This closes the back of a kiosk cabinet around a large service door. Positions are from the wall's centre, x towards the hinges, z up.

- It fits inside a skin whose inner outline is 1,157.6 x 1,847.6 mm with corners of R58.8, and is welded to it.
- Door leaf: 940 x 1,440 mm, centred, closing flush in the opening.
- Three hinges: pairs of M5 screws 36 mm apart in height, at x 489.5 and z −560, 0 and 560. Plates behind the wall lead their load to a frame post.
- Door mass 12 kg.
- Mains inlet at x −400, z −790: body 32.4 x 24.4 mm, two M3 screws 42 mm apart on a level line.
- Staff reach through the opening daily, so edges mustn't cut.
- 200 a year.

The wall is a frame around a door, and the sheet itself carries little. The open door pulls on its outer hinges with 118 N x 0.47 m / 1.12 m = 50 N, and the plates behind take that to the post. So 1 mm DC01 is enough, laser-cut flat and welded to the skin.

A wall of exactly the skin's inner size wouldn't go into a skin that comes out slightly narrow. So the outline is 0.5 mm smaller a side, 1,156.6 x 1,846.6 mm with corners of R58.3; the weld bridges that gap.

The opening is 946 x 1,446 mm, which leaves the leaf 3 mm all round. That leaves strips 105 mm wide at the sides and 200 mm at top and bottom. The inlet sits in the bottom strip, in a cut-out of 33 x 25 mm.

Hinge holes are 5.5 mm and inlet holes 3.4 mm, normal clearance for M5 and M3.

Because hands pass through every day, the outline and openings are broken by 0.2 mm on both faces. The wall is powder coated after welding.

CAD program (FreeCAD, mm):

```python
"""Rear wall."""

import FreeCAD as App
import Part
from FreeCAD import Vector

Y = Vector(0, 1, 0)
CLEAR = {2: 2.4, 3: 3.4, 4: 4.5, 5: 5.5, 6: 6.6, 8: 9, 10: 11}  # ISO 273 medium clearance holes


def both(v):
    return -v, v


def grid(us, vs):
    return [(u, v) for u in us for v in vs]


def row(count, pitch, middle=0):
    return [middle + (k - (count - 1) / 2) * pitch for k in range(count)]


def moved(points, to=(0, 0)):
    """A pattern set down at another place."""
    return [(to[0] + u, to[1] + v) for u, v in points]


WIDTH = 1160
BOTTOM = 100
TOP = 1950
CORNER = 60
HEIGHT = TOP - BOTTOM
MID = (TOP + BOTTOM) / 2
SKIN, REAR_T = 1.2, 1.0
WELD_GAP = 0.5  # a side, so that the wall goes into a skin that comes out narrow
EDGE_BREAK = 0.2  # on panels whose cut edges a hand meets; the blank is cut square and deburred by brush
REAR_W = 940
REAR_H = 1440
REAR_GAP = 3
INLET_AT, INLET_CUT, INLET_SCREWS = (-400, 235), (33, 25), grid(both(21), [0])  # IEC C20
HINGE_SCREW = 18
HINGE_ROWS = both(18)
REAR_HINGE_X, REAR_HINGE_ZS = (REAR_W + REAR_GAP) / 2, row(3, 560)


def plate(width, height, t, radius=0, at=(0, 0)):
    """A plate from y = -t to 0 about a middle in x and z, with its corners rounded."""
    box = Part.makeBox(width, t, height, Vector(at[0] - width / 2, -t, at[1] - height / 2))
    if radius:
        box = box.makeFillet(radius, [e for e in box.Edges if abs(e.Length - t) < 1e-4])
    return box


def holes(points, d, start, end):
    return [Part.makeCylinder(d / 2, end - start, Vector(x, start, z), Y) for x, z in points]


def cut_edges(sheet, t):
    """The edges of a sheet's outline, slots and openings, on both its faces. Round holes lie under their screws and grommets."""
    through = lambda edge: abs(edge.Length - t) < 1e-4
    return [e for e in sheet.Edges if not e.isClosed() and not through(e)]


def rear_hinge_holes(side):
    return grid([REAR_HINGE_X + side * HINGE_SCREW], [z + dz for z in REAR_HINGE_ZS for dz in HINGE_ROWS])


deburred = True

inlet = (INLET_AT[0], INLET_AT[1] - MID)
wall = plate(WIDTH - 2 * (SKIN + WELD_GAP), HEIGHT - 2 * (SKIN + WELD_GAP), REAR_T, CORNER - SKIN - WELD_GAP)
wall = wall.cut(plate(REAR_W + 2 * REAR_GAP, REAR_H + 2 * REAR_GAP, REAR_T, REAR_GAP))
wall = wall.cut(plate(*INLET_CUT, REAR_T, at=inlet))
for hole in holes(rear_hinge_holes(1), CLEAR[5], -REAR_T, 0):
    wall = wall.cut(hole)
for hole in holes(moved(INLET_SCREWS, inlet), CLEAR[3], -REAR_T, 0):
    wall = wall.cut(hole)
if deburred:
    wall = wall.makeChamfer(EDGE_BREAK, cut_edges(wall, REAR_T))

result = wall
Part.show(result)
```
